Paper and wood dust settles on the guide rods of a linear axis, and the rollers would run over it. At each end of the carriage a pad must wipe each rod's outer side and hold a little oil.

- Rod: 6 mm diameter, its axis 11.5 mm from the centre of the pocket's eye.
- Pocket in the carriage, open below: a round eye of 6.6 mm, and from it a throat 5 mm wide toward the rod. It is 9 mm deep; the rod's axis lies 5 mm below its roof.
- The roller's tracks lie 25 degrees above and below the rod's mid-height and must both be wiped.
- The rod's holder begins 1.3 mm outside the rod's axis; keep off it.
- Up to 2 mm may hang below the pocket.
- Speed 1 m/s. Replaceable by hand, without a fixing.
- 12,000 a year.

Felt holds oil, follows a round rod and stays in a tight pocket by its own spring, so nothing else is needed to fix it. A steel-rule die cuts it from 10 mm sheet, which puts the rod at the middle of the pad's height.

The outline is a keyhole in reverse: a round root and a straight tongue. Both are 0.4 mm larger all round than the pocket, 7.4 mm at the root and 5.8 mm across the tongue. The root is wider than the throat, so the moving rod cannot drag the pad out.

The tongue reaches 9.7 mm from the eye's centre and would overlap the rod by 1.2 mm. At the roller tracks, 25 degrees up and down, 0.9 mm of that press remains. The tip still ends 0.5 mm short of the rod's holder.

The model, in CadQuery:

```python
"""Wiper. Origin in the eye of its pocket; the felt is a little larger all round, and its tongue presses on the rod."""

import cadquery as cq

EDGE_R = 1
ROD_D = 6
ROD_X = 16.5
WIPER_X = 28
WIPER_EYE_D = 6.6
WIPER_THROAT = 5
WIPER_H, FELT_SQUEEZE = 10, 0.4
WIPER_PRESS = 1.2  # the tip wraps the rod well past the rollers' tracks

tongue_length = WIPER_X - ROD_X - ROD_D / 2 + WIPER_PRESS
tongue = (
    cq.Workplane("XY")
    .center(-tongue_length / 2, 0)
    .rect(tongue_length, WIPER_THROAT + 2 * FELT_SQUEEZE)
    .extrude(WIPER_H)
)

wiper = (
    cq.Workplane("XY")
    .circle(WIPER_EYE_D / 2 + FELT_SQUEEZE)
    .extrude(WIPER_H)
    .union(tongue)
    .edges("|Z")
    .filter(lambda edge: edge.Center().x < 0)
    .fillet(EDGE_R)
)

result = wiper
```
